This part is one half of a split clamp that holds a spraying quadcopter's arm, a 44.45 mm tube, between two flat frame plates. Take as datum the plate face that it stands on, under the tube's axis: the axis lies 24.8 mm above it, and a matching half comes down from the other plate, 49.6 mm away. M5 bolts join the two plates 30 mm to each side of the axis; the plate has 3 mm pin holes 20 mm to each side and is 78 mm wide there. The tube pushes on the clamp with up to 3.3 kN, square to the plates. The arm must slide out when the bolts are slackened. It works in damp air with traces of spray, and 4,800 are needed a year.

The clamp has to grip the tube before the two halves touch. Each half is therefore 24.3 mm high, 0.5 mm short of the axis, which leaves a 1 mm gap, so that the bolts' force goes into the tube.

I mill it from 6061 flat bar. Standing the block on end lets one profile cut make the bore and the outside. A length of 20 mm spreads the load: 3,300 / (20 × 44.45) = 3.7 MPa on the tube. The width of 72 mm leaves 3.2 mm of metal outside each 5.5 mm bolt hole and 5 mm between hole and bore.

Two blind 3 mm holes, 6 mm deep, take spring pins that hold the half to its plate while the frame is put together. The bore's ends have 0.5 mm chamfers, so that the arm's end enters without catching. Both halves are the same part.

The part in CadQuery (millimetres):

```python
"""Root clamp. Half of a root clamp, along x; it stands on z = 0, and the tube's axis lies at CLAMP_H."""

import cadquery as cq

SIDES = (1, -1)
CLEAR = {3: 3.4, 4: 4.5, 5: 5.5, 6: 6.6}  # ISO 273, medium
LEAD_IN = 0.5
CLAMP_H = 24.8
CLAMP_GAP = 1
CLAMP_W = 72
CLAMP_L = 20
CLAMP_BOLT = 30
CLAMP_PIN = 20
SPRING_PIN = (3, 8)
ARM_D = 44.45


def tube(d, length):
    """The tube's room along x, with a chamfered mouth at each end."""
    return (
        cq.Workplane("XY", origin=(0, 0, CLAMP_H))
        .polyline([
            (-length / 2, 0),
            (-length / 2, d / 2 + LEAD_IN),
            (-length / 2 + LEAD_IN, d / 2),
            (length / 2 - LEAD_IN, d / 2),
            (length / 2, d / 2 + LEAD_IN),
            (length / 2, 0),
        ])
        .close()
        .revolve(360, (0, 0), (1, 0))
    )


high = CLAMP_H - CLAMP_GAP / 2
clamp = (
    cq.Workplane("XY")
    .box(CLAMP_L, CLAMP_W, high, centered=(True, True, False))
    .cut(tube(ARM_D, CLAMP_L))
    .faces("<Z").workplane(origin=(0, 0, 0))
    .pushPoints([(0, s * CLAMP_BOLT) for s in SIDES])
    .hole(CLEAR[5])
    .faces("<Z").workplane(origin=(0, 0, 0))
    .pushPoints([(0, s * CLAMP_PIN) for s in SIDES])
    .hole(SPRING_PIN[0], SPRING_PIN[1] - 2)
)

result = clamp
```
